A hydraulic directional valve steers oil with a spool in a honed 16 mm bore. Distances run from mid-bore, alike both ways.

- The bore opens to supply as far as 2.75 mm, to a load port from 6.75 to 15.25 and to tank from 18 to 25.75. It ends at 29.
- Stroke is 3.5 mm each way. At rest, supply is shut and both load ports drain to tank. Full stroke opens supply to one load port by about 98 mm², and the other to tank.
- Two spring washers centre the spool. Each is a cup of 16.3 mm bore with its floor at 32 mm, 1.5 mm thick, with an 11 mm hole.
- Flat 7 mm push pins meet the ends at 40 mm.
- At 350 bar and 160 l/min, the net jet force closing a barely open edge should stay near 100 N.
- Leakage at rest: at most 0.4 l/min at 315 bar and 32 cSt.
- Mineral oil, -20 to 70 °C.
- 50,000 a year.

Leakage and jet force decide this part. It is turned from 16MnCr5, case-hardened so the metering edges stay sharp, then ground to 15.99 mm and matched to its bore.

- **Lands:** they run from 5.25 to 14.25 mm. Supply overlaps by 1.5 mm and the drains open by 1 mm. Full stroke opens 2 mm: π x 16 x 2 = 100 mm².
- **Balancing grooves:** five per land, 0.4 mm wide, put at least one in each sealing length, centred or shifted. They even out the pressure that would push the spool sideways.
- **Supply edges:** coves undercut them by 37 degrees and turn the jet to about 80 degrees. Closing force is 870 x 0.00267 x 284 x cos 80° = about 114 N. A 45 degree ramp towards tank gives some back.
- **Waist:** 9.6 mm leaves 129 mm² for oil, more than the open edge.
- **Ends:** shoulders at 32 mm meet the washers, and 10 mm stubs pass through them. A 0.3 mm chamfer leads each end land back into its cup.

The model, in FreeCAD:

```python
"""Spool."""

import math
import FreeCAD as App
import Part
from FreeCAD import Vector

BORE_D = 16
WORK_X = 11
CHAMBER_W = 5.5
CONTROL_W = CHAMBER_W + 3
STEP_X = 29  # the spring washers rest here
OVERLAP = 1.5
UNDERLAP = 1
SPOOL_D = BORE_D - 0.01  # graded and matched to its bore within 0.002
LAND_FROM = WORK_X - CONTROL_W / 2 - OVERLAP
LAND_TO = WORK_X + CONTROL_W / 2 - UNDERLAP
WAIST_D, COVE_R, UNDERCUT = 9.6, 2, 0.4  # coves undercut the P edges by 37 degrees: the jet leaves at 80, with half the closing force
NECK_D, NECK_R, RAMP_TO = 10, 0.5, 24.5  # the oil on its way to T strikes a 45 degree ramp and helps the spool open
RAMP_FROM = RAMP_TO - (SPOOL_D - NECK_D) / 2
BALANCE_N, BALANCE_W, BALANCE_DEPTH = 5, 0.4, 0.2  # one lies in each length that seals, centred or shifted
BALANCE_X = [LAND_FROM + (k + 0.5) * (LAND_TO - LAND_FROM) / BALANCE_N for k in range(BALANCE_N)]
STUB_D, STUB_L, CENTRE_DEPTH = 10, 8, 2
CUP_DEPTH = 3
SHOULDER_X = STEP_X + CUP_DEPTH
SPOOL_END = SHOULDER_X + STUB_L
BREAK = 0.5
LEAD_IN = 0.3


def lean(height, angle):
    return height * math.tan(math.radians(angle))


def turned(*profile):
    """Revolves a closed profile of (diameter, z) about the z axis."""
    points = [Vector(d / 2, 0, z) for d, z in profile]
    return Part.Face(Part.makePolygon(points + points[:1])).revolve(Vector(0, 0, 0), Vector(0, 0, 1), 360)


spool = turned((0, 0), (SPOOL_D, 0), (SPOOL_D, LAND_TO), (NECK_D, LAND_TO), (NECK_D, RAMP_FROM), (SPOOL_D, RAMP_TO),
               (SPOOL_D, SHOULDER_X - LEAD_IN), (SPOOL_D - 2 * LEAD_IN, SHOULDER_X), (STUB_D, SHOULDER_X), (STUB_D, SPOOL_END), (0, SPOOL_END))
rims = [e for e in spool.Edges if isinstance(e.Curve, Part.Circle) and e.Curve.Radius < NECK_D / 2 + NECK_R]
rims.sort(key=lambda e: e.CenterOfMass.z)
spool = spool.makeFillet(NECK_R, rims[:-1])
spool = spool.makeChamfer(BREAK, [max(spool.Edges, key=lambda e: e.CenterOfMass.z)])
centre = Part.makeCone(0, lean(CENTRE_DEPTH, 30), CENTRE_DEPTH, Vector(0, 0, SPOOL_END - CENTRE_DEPTH))

cove_x = WAIST_D / 2 + COVE_R
cove_z = LAND_FROM + UNDERCUT - COVE_R
inner, outer = cove_x - COVE_R, cove_x + COVE_R
slot = Part.Wire([
    Part.LineSegment(Vector(outer, 0, -cove_z), Vector(outer, 0, cove_z)).toShape(),
    Part.Arc(Vector(outer, 0, cove_z), Vector(cove_x, 0, cove_z + COVE_R), Vector(inner, 0, cove_z)).toShape(),
    Part.LineSegment(Vector(inner, 0, cove_z), Vector(inner, 0, -cove_z)).toShape(),
    Part.Arc(Vector(inner, 0, -cove_z), Vector(cove_x, 0, -cove_z - COVE_R), Vector(outer, 0, -cove_z)).toShape(),
])
waist = Part.Face(slot).revolve(Vector(0, 0, 0), Vector(0, 0, 1), 360)

groove_from, groove_to = SPOOL_D - 2 * BALANCE_DEPTH, SPOOL_D + 2 * BALANCE_DEPTH
grooves = [turned((groove_from, z - BALANCE_W / 2), (groove_to, z - BALANCE_W / 2),
                  (groove_to, z + BALANCE_W / 2), (groove_from, z + BALANCE_W / 2)) for z in BALANCE_X]

for tool in [centre, waist] + grooves:
    spool = spool.cut(tool)

result = spool.fuse(spool.mirror(Vector(0, 0, 0), Vector(0, 0, 1))).removeSplitter()
Part.show(result)
```
